Please design the fixed base of a table-top robot arm, 1,000 a year. It holds the drive that turns the arm, and the controller below it.

Datum: centre of the top face, z up, x to the back. The ring gear and motor mount are 52 mm across, down to z = -11.5. Three keys on the gear reach radius 27.5 and leave 6.5 mm free at each cap screw. The rotor is 49 mm across and ends at -27; its 10 mm shaft runs on to -29.5, with a magnet that the drive board reads. The gear cap, 68 mm across, has six M3 screws on a 59 mm circle, from 30°. It holds the output bearing, and is centred by the ring gear, which stands out above the top face. A 43 mm drive board seats at -31.5, with M2 screws at radius 18.3, at 60°, 180° and 296°. Below it goes a 50 × 42 mm controller, its middle at x = 4, on a 2 mm bottom cover. The arm's harness passes the drive at 0°, the motor's leads at 120°.

Two M12 sockets with 12 mm threads face back at y = ±11, z = -41. The foot stands at -58 on four M5 threads, 70 mm square. The arm tips it with up to 35 N m. Air reaches 50 °C, and the drive's heat must get out.

The base must be stiff, carry heat away and line up a gear with a bearing, so I mill it from one block of 6061. The ring gear's 52 mm seat and the top face are cut in one piece of metal.

The column is 68 mm across. Between the six screw lands its wall is pocketed to 1.6 mm; the pockets serve as ways for the leads, and the lands hold the gear's keys. Taken as a plain 1.6 mm tube it sees 35,000 × 34 / 184,000 = 6.5 MPa.

A 2 mm bulkhead closes the motor room but for a 13 mm hole for the shaft and two ways for the leads, with three pads under it for the drive board. Below lies a room with 2.5 mm side walls. It runs back into a box 50 mm wide and 36 mm high, whose rear wall is 12 mm thick to take the sockets' full thread.

The foot is 6 mm thick and reaches past the column, so its four screws are driven from above. The bottom cover sits in a 2.5 mm recess, screwed to three tapped bosses and the rear wall. The recess leaves the foot 3.5 mm thick where it meets the column. A foot screw pulls with up to 35,000 / (2 × 75) = 233 N, 15.5 mm away; on a strip 31 mm wide that makes 233 × 15.5 / (31 × 3.5² / 6) = 57 MPa. The column's 2.5 mm wall has to take up this bending, and is the weakest place: its middle is 16.75 mm from the screw, which makes 233 × 16.75 / (31 × 2.5² / 6) = 121 MPa, under half of the 276 MPa at which 6061-T6 yields.

The part in build123d (millimetres):

```python
"""Base housing."""

import math
from dataclasses import dataclass
from functools import cache
from build123d import *

lead = 0.3
pitch = {2: 0.4, 2.5: 0.45, 3: 0.5, 4: 0.7, 5: 0.8, 8: 0.75, 12: 1}  # M8 and M12 are the fine threads of panel parts
clearance = {2: 2.4, 2.5: 2.9, 3: 3.4, 4: 4.5, 5: 5.5}
counterbore = {2: 4.2, 2.5: 5, 3: 6, 4: 7.5}


@dataclass(frozen=True)
class Size:
    name: str
    d: float  # outside of housing and gear cap
    ring_d: float  # seat of the ring gear
    rear_d: float  # seat of the rear cap
    stator_d: float
    stack_h: float
    bearing: tuple  # crossed roller: bore, outside
    module: float
    stages: tuple  # teeth of the sun and width of the planets, from the motor on
    screw: float
    screw_r: float
    out_screw: float
    out_r: float
    out_grip: float  # metal under the heads of the output screws
    pilot_d: float
    lug: tuple  # half length, half width and reach of the housing's lug
    lug_screw: tuple  # from the axis: along the lug, across it
    lug_pin: tuple  # diameter, length
    fork: float  # from the arm's middle to a cheek's inner face
    stop_h: float  # height of the hard stop on the gear cap
    well_d: float  # room of the harness spiral, in the idle cheek

    r = property(lambda s: s.d / 2)
    motor_d = property(lambda s: s.ring_d - 2)
    land = property(lambda s: s.screw + 3.5)
    pad_d = property(lambda s: s.bearing[0] + 4)
    stop_r = property(lambda s: (s.pad_d / 2 + stop_corner + 0.1, s.r - skin - 2))
    rim_r = property(lambda s: s.screw_r + counterbore[s.screw] / 2 + 0.1)  # wall of the harness loop's room
    tooth_r = property(lambda s: s.rim_r - stop_corner - lead)
    loop_z = property(lambda s: cap_h + s.stop_h + lead + loop_floor_t)
    rim_z = property(lambda s: s.loop_z + loop_room - running_gap)
    pitch_r = property(lambda s: s.module * ring_teeth / 2)
    gear_z = property(lambda s: carrier_z - web_t * (len(s.stages) - 1) - sum(width + 2 * planet_gap for _, width in s.stages))
    seat_z = property(lambda s: s.gear_z - disc_t)
    post_h = property(lambda s: stack_lift + s.stack_h + 1)
    hub_z = property(lambda s: -s.post_h - running_gap)
    motor_room = property(lambda s: stack_lift + s.stack_h + coil_h + bell_t + 2 * running_gap)
    magnet_z = property(lambda s: -s.motor_room - bulkhead_t)
    floor_z = property(lambda s: s.seat_z - s.motor_room)
    bay_z = property(lambda s: s.floor_z - bulkhead_t)
    board_z = property(lambda s: s.bay_z - board_lift)
    rear_z = property(lambda s: s.bay_z - bay_depth)
    ratio = property(lambda s: math.prod(1 + ring_teeth / teeth for teeth, _ in s.stages))


LARGE = Size("Large", d=68, ring_d=52, rear_d=52, stator_d=43, stack_h=10, bearing=(40, 51), module=0.4,
             stages=((12, 1.5), (30, 2), (42, 6)),
             screw=3, screw_r=29.5, out_screw=4, out_r=15, out_grip=5.5, pilot_d=16, lug=(14, 30, 36.5), lug_screw=(32, 23),
             lug_pin=(4, 10), fork=29, stop_h=3.5, well_d=40)
ring_teeth = 108
planet_gap = 0.25
web_t = 1.5
cap_h, lip_t, roller_w, carrier_t, running_gap = 14.5, 2, 5, 3, 0.5
out_z = cap_h - lip_t  # the output bearing's face
roller_z = out_z - roller_w
carrier_z = roller_z - carrier_t
disc_t, bulkhead_t, board_lift, bay_depth = 2, 2, 2, 9.5
coil_h = 1.5
stack_lift = 2
bell_t = 1.5
skin, scallop_r, sensor_hole, way_w = 1.6, 3.5, 13, 5  # housing wall between the screw lands, and cable ways
way_arc = 10
six, between, rear_angles = range(30, 360, 60), range(0, 360, 60), (30, 150, 210, 330)
lead_angle = 120
stop_corner = 2.2
board_d = 43
board_r = 18.3
board_angles = (60, 180, 296)
foot_w, foot_t, foot_corner, foot_holes = 80, 6, 5, 70  # four M5 on a 70 mm square
base_h, base_wall = 58, 2.5
box_w, box_back, box_h, box_corner = 50, 48, 36, 8  # connector box
panel_x, panel_z, panel_wall = 11, 17, 12  # sockets for the supply and the stop button
lid_boss_r, room_corner = 4.6, 5.5
lid_recess = 2.5
lid_rim = 1.5
lid_screw_r = 28.8
lid_screws = [(0, lid_screw_r), (0, -lid_screw_r), (-lid_screw_r, 0), (box_back - panel_wall / 2, 0)]
loop_room = 5
loop_floor_t = 0.5
FLIP = Rot(180, 0, 0)


@dataclass(frozen=True)
class Holes:
    kind: str  # drill, flat (flat bottom), sink, ream or tap
    d: float
    places: list
    depth: float
    through: bool = False


def ring(radius, angles, z=0, down=False):
    return [Rot(0, 0, a) * Pos(radius, 0, z) * (FLIP if down else Pos()) for a in angles]


def spots(points, z, down=False):
    return [Pos(x, y, z) * (FLIP if down else Pos()) for x, y in points]


def corners(middle, half):
    return [(middle[0] + i * half[0], middle[1] + j * half[1]) for i in (-1, 1) for j in (-1, 1)]


def sunk(places, depth):
    return [p * Pos(0, 0, -depth) for p in places]


def tapped(m, places, depth, through=False):
    return [Holes("tap", m, places, depth, through)]


def drilled(d, places, depth):
    return [Holes("drill", d, places, depth, True)]


def core_depth(row):
    """A blind thread is drilled three pitches deeper."""
    return row.depth + (0 if row.through else 3 * pitch[row.d])


UP, DOWN = (Align.CENTER, Align.CENTER, Align.MIN), (Align.CENTER, Align.CENTER, Align.MAX)


def cut_holes(rows):
    for row in rows:
        with Locations(*sunk(row.places, -lead)):
            if row.kind == "sink":
                Cone(0, row.depth + lead, row.depth + lead, align=DOWN, mode=Mode.SUBTRACT)
            else:
                Cylinder(row.d / 2, row.depth + lead, align=DOWN, mode=Mode.SUBTRACT)
            if row.kind == "tap" and not row.through:
                Cylinder((row.d - pitch[row.d]) / 2, core_depth(row) + lead, align=DOWN, mode=Mode.SUBTRACT)


def slab(sketch, z0, z1, mode=Mode.ADD, taper=0):
    extrude(Pos(0, 0, z0) * sketch, abs(z1 - z0), dir=(0, 0, z1 - z0), taper=taper, mode=mode)


def round_(d, z0, z1, mode=Mode.ADD, at=((0, 0),)):
    with Locations(*[(x, y, min(z0, z1)) for x, y in at]):
        Cylinder(d / 2, abs(z1 - z0), align=UP, mode=mode)


def seat(d, mouth, bottom):
    """A bore with a lead-in at its mouth."""
    round_(d, mouth, bottom, Mode.SUBTRACT)
    with Locations(Pos(0, 0, mouth) * (FLIP if bottom > mouth else Pos())):
        Cone(d / 2 - lead, d / 2 + lead, 2 * lead, align=DOWN, mode=Mode.SUBTRACT)


def polar(radius, angle):
    return radius * math.cos(math.radians(angle)), radius * math.sin(math.radians(angle))


def at_radius(sketch, radius):
    """The corners of a sketch that lie on a circle about its origin."""
    return [v for v in sketch.vertices() if abs(math.hypot(v.X, v.Y) - radius) < 1e-4
            and any(v in e.vertices() for e in sketch.edges().filter_by(GeomType.LINE))]


def wedge(start, end, reach=80):
    Polygon((0, 0), *[polar(reach, start + (end - start) * k / 6) for k in range(7)], align=None, mode=Mode.INTERSECT)


@cache
def scallops(s, angles):
    """The wall is pocketed between its screw lands; the pockets are the ways for the leads."""
    with BuildSketch() as one:
        Circle(s.r - skin)
        wedge(-30, 30)
        with PolarLocations(0, 2, -30, 120):
            Rectangle(2 * s.d, s.land, mode=Mode.SUBTRACT)
        fillet(at_radius(one, s.r - skin), scallop_r)
        Circle(s.motor_d / 2 - 1, mode=Mode.SUBTRACT)
    return Sketch([Rot(0, 0, a) * one.face() for a in angles])


def cable_slot(s, angle, width=way_w, inset=0):
    with BuildSketch() as slot:
        SlotArc(Edge.make_circle(s.r - skin - width / 2 - 0.4, start_angle=angle - way_arc, end_angle=angle + way_arc),
                width - 2 * inset)
    return slot.sketch


def motor_pockets(s, front=between, ways=(lead_angle,)):
    """Gear seat, motor room and bulkhead."""
    seat(s.ring_d, 0, s.seat_z)
    round_(s.motor_d, 0, s.floor_z, Mode.SUBTRACT)
    slab(scallops(s, front), 0, s.floor_z, Mode.SUBTRACT)
    round_(sensor_hole, s.floor_z, s.bay_z, Mode.SUBTRACT)
    for angle in ways:
        slab(cable_slot(s, angle, 2 * scallop_r), s.floor_z, s.board_z, Mode.SUBTRACT)


def board_floor(s, d):
    with BuildSketch() as floor:
        Circle(d / 2 - 0.5)
        with Locations(*ring(board_r + 10, board_angles)):
            SlotCenterToCenter(20, 5, mode=Mode.SUBTRACT)
        fillet(at_radius(floor, d / 2 - 0.5), scallop_r if d > board_d + 4 else stop_corner)
    slab(floor.sketch, s.board_z, s.bay_z, Mode.SUBTRACT)


def housing_holes(s, rear=True):
    return [*tapped(s.screw, ring(s.screw_r, six), 8),
            *tapped(2, ring(board_r, board_angles, s.board_z, down=True), board_lift + bulkhead_t, through=True),
            *(tapped(s.screw, ring(s.screw_r, rear_angles, s.rear_z, down=True), 7) if rear else [])]


foot_points = corners((0, 0), (foot_holes / 2, foot_holes / 2))


def base_outline(inset=0, back=None):
    """The column and the connector box behind it."""
    length = box_back - (back or inset)
    with BuildSketch() as outline:
        Circle(LARGE.r - inset)
        with Locations((length / 2, 0)):
            RectangleRounded(length, box_w - 2 * inset, box_corner - inset)
        fillet(at_radius(outline, LARGE.r - inset), 10 + inset)
    return outline.sketch


panel_places = [Pos(box_back, y, panel_z - base_h) * Rot(0, 90, 0) for y in (panel_x, -panel_x)]
base_holes = [*housing_holes(LARGE, rear=False), *drilled(clearance[5], spots(foot_points, -base_h, down=True), foot_t),
              *tapped(2.5, spots(lid_screws, lid_recess - base_h, down=True), 6),
              *tapped(12, panel_places, panel_wall, through=True)]

wall = base_outline(base_wall, panel_wall)
with BuildPart() as base:
    with BuildSketch(Plane.XY.offset(-base_h)):
        RectangleRounded(foot_w, foot_w, foot_corner)
        with Locations((box_back - foot_w / 2, 0)):
            RectangleRounded(foot_w, foot_w, foot_corner)
    extrude(amount=foot_t)
    slab(base_outline(), foot_t - base_h, box_h - base_h)
    round_(LARGE.d, box_h - base_h, 0)
    with BuildSketch(mode=Mode.PRIVATE) as room:  # for the controller
        add(wall)
        with Locations(*lid_screws):
            Circle(lid_boss_r, mode=Mode.SUBTRACT)
        fillet([v for v in room.vertices() if wall.wire().distance_to(v) < 1e-4
                and min(math.dist((v.X, v.Y), p) for p in lid_screws) < lid_boss_r + lead], room_corner)
    slab(room.sketch, -base_h, LARGE.board_z, Mode.SUBTRACT)
    slab(base_outline(back=lid_rim), -base_h, lid_recess - base_h, Mode.SUBTRACT)
    board_floor(LARGE, board_d + 5)
    motor_pockets(LARGE, ways=(0, lead_angle))
    cut_holes(base_holes)

result = base.part
```
